- Carries air out of a glass vacuum vessel to a hose of 8 mm bore, and clamps a valve to the wall.
- Datum: the wall's outer face, outwards positive. The wall is 9.1 mm thick, with a 13.5 mm hole; the stem enters from inside.
- Room inside: to -20 mm, 23 mm across.
- Valve body: 1/2-20 UNF thread from 3.8 to 25.8, then an 11.5 mm bore to 54.4. It slides on from outside. A gauge port at 32 and a bleed hole at 48.1 open into that bore, at any angle to the stem.
- Locknut, 7/16-20 UNF, from 54.4 to 67.9; the hose goes on beyond it.
- Flow 25 L/min at up to 68 kPa of vacuum. Hose pulls sideways with 20 N.
- Must be held from inside while the body is tightened. Solvent vapour. 1,000 a year.

One turned PP part can be bolt, pipe and hose nipple. Its hexagon is milled and its cross holes drilled.

The 19 mm head bears on the glass; 7 mm of its length is a 16 mm hexagon for a socket. It ends at -19.1, inside the room allowed.

The 7/16 thread is 11.11 mm across, so the body's 11.5 mm bore passes over it to the 1/2 inch thread. Between the threads the stem is 9.5 mm, which leaves a 1 mm gallery all round. Cross holes of 3.5 mm at 32 and 48.1 open into it, so the stem may stop at any angle. The bleed's hole goes right through.

The bore is 6 mm from the head for 58 mm, then 4.5 mm to leave wall under the nut's thread. The nipple is 9.5 mm with a tapered nose, 14 mm long.

A 20 N pull at the tip, 82 mm from the wall, gives about 13 MPa in the 11.1 mm thread core there. Along the thinner waist the body, held by the locknut, helps to carry it.

The model, in build123d:

```python
"""Valve stem."""

from math import radians, tan
from build123d import *

GLASS_L = 197
GLASS_H = 167
RECESS = 5
ROOM_L = 166
FLOOR_Z = 12
GLASS_DRAFT, ROOM_DRAFT = 0.5, 1  # pressed in one piece, it narrows from the rim down to leave die and plunger
VALVE_Z = 33
WALL_X = GLASS_L / 2 - RECESS
GLASS_LEAN, ROOM_LEAN = tan(radians(GLASS_DRAFT)), tan(radians(ROOM_DRAFT))
BREAK = 0.5  # chamfer on turned edges
BODY_L = 38
RING_L = 12
NUT_L = 13.5
ORING_BORE = 18
ORING_GAP = 2.4
WASHER_T = 1.4
RING_GAP = 0.3
SPIGOT_L = RING_L + 2 * RING_GAP
BLEED_D = 3.5
STEM_D = 12.7
STEM_PITCH = 1.27
BODY_THREAD = 22
NUT_D = 11.11
HEAD_D, HEAD_L = 19, 10
HEAD_AF, HEAD_HEX = 16, 7  # a socket holds it while the body is tightened
NIPPLE_D, NIPPLE_L, NOSE_D, NOSE_L, NIPPLE_BORE = 9.5, 14, 6.5, 4, 4.5  # for hose of 8 bore
STEM_BORE, STEM_BORE_L = 6, 58  # open at the head, so that the stem may stand at any angle
BODY_AT = ORING_GAP + WASHER_T
RING_AT = BODY_AT + BODY_L + RING_GAP
NUT_AT = BODY_AT + BODY_L + SPIGOT_L
GAUGE_AT, BLEED_AT = 32, RING_AT + RING_L / 2
TIP_AT = NUT_AT + NUT_L + NIPPLE_L
VALVE_X = WALL_X - (GLASS_H - VALVE_Z - ORING_BORE / 4) * GLASS_LEAN  # the outside of the glass
HEAD_AT = ROOM_L / 2 + (VALVE_Z - 0.4 * HEAD_D - FLOOR_Z) * ROOM_LEAN - VALVE_X  # the inside of the glass
STEM_END = HEAD_AT - HEAD_L
STEM_THREADS = [(STEM_D, 0, BODY_AT + BODY_THREAD - 2 * STEM_PITCH), (NUT_D, NUT_AT - 2, NUT_AT + NUT_L)]


def turned(*outline):
    """The round body of an outline of (diameter, z)."""
    with BuildPart() as body:
        with BuildSketch(Plane.XZ):
            Polygon(*[(d / 2, z) for d, z in outline], align=None)
        revolve(axis=Axis.Z)
    return body.part


def radial(z, radius, side=-1):
    """A drill's place on a valve piece; the piece's -x points up in the product."""
    return Locations(Plane((side * radius, 0, z), z_dir=(side, 0, 0)))


def stem_outline():
    """The outside of the stem, from the nipple's tip to the head. Both threads run out into the waist."""
    (_, _, body_end), (_, nut_start, nut_end) = STEM_THREADS
    nut_lead, body_lead = (NUT_D - NIPPLE_D) / 2, (STEM_D - NIPPLE_D) / 2
    return [(NOSE_D, TIP_AT), (NIPPLE_D, TIP_AT - NOSE_L), (NIPPLE_D, nut_end), (NUT_D, nut_end - nut_lead), (NUT_D, nut_start), (NIPPLE_D, nut_start - 2 * nut_lead),
            (NIPPLE_D, body_end + body_lead), (STEM_D, body_end), (STEM_D, HEAD_AT), (HEAD_D, HEAD_AT), (HEAD_D, STEM_END + BREAK), (HEAD_D - 2 * BREAK, STEM_END)]


bore_end = STEM_END + STEM_BORE_L
with BuildPart() as stem:
    add(turned(*stem_outline(), (STEM_BORE, STEM_END), (STEM_BORE, bore_end), (NIPPLE_BORE, bore_end + 0.45), (NIPPLE_BORE, TIP_AT)))
    with BuildSketch(Plane.XY.offset(STEM_END)):
        Circle(HEAD_D)
        RegularPolygon(HEAD_AF / 2, 6, major_radius=False, mode=Mode.SUBTRACT)
    extrude(amount=HEAD_HEX, mode=Mode.SUBTRACT)
    for z, depth in ((GAUGE_AT, NIPPLE_D / 2), (BLEED_AT, NIPPLE_D)):  # the bleed's hole goes right through, so that its air hardly lifts the gauge
        with radial(z, NIPPLE_D / 2):
            Hole(BLEED_D / 2, depth)

result = stem.part
```
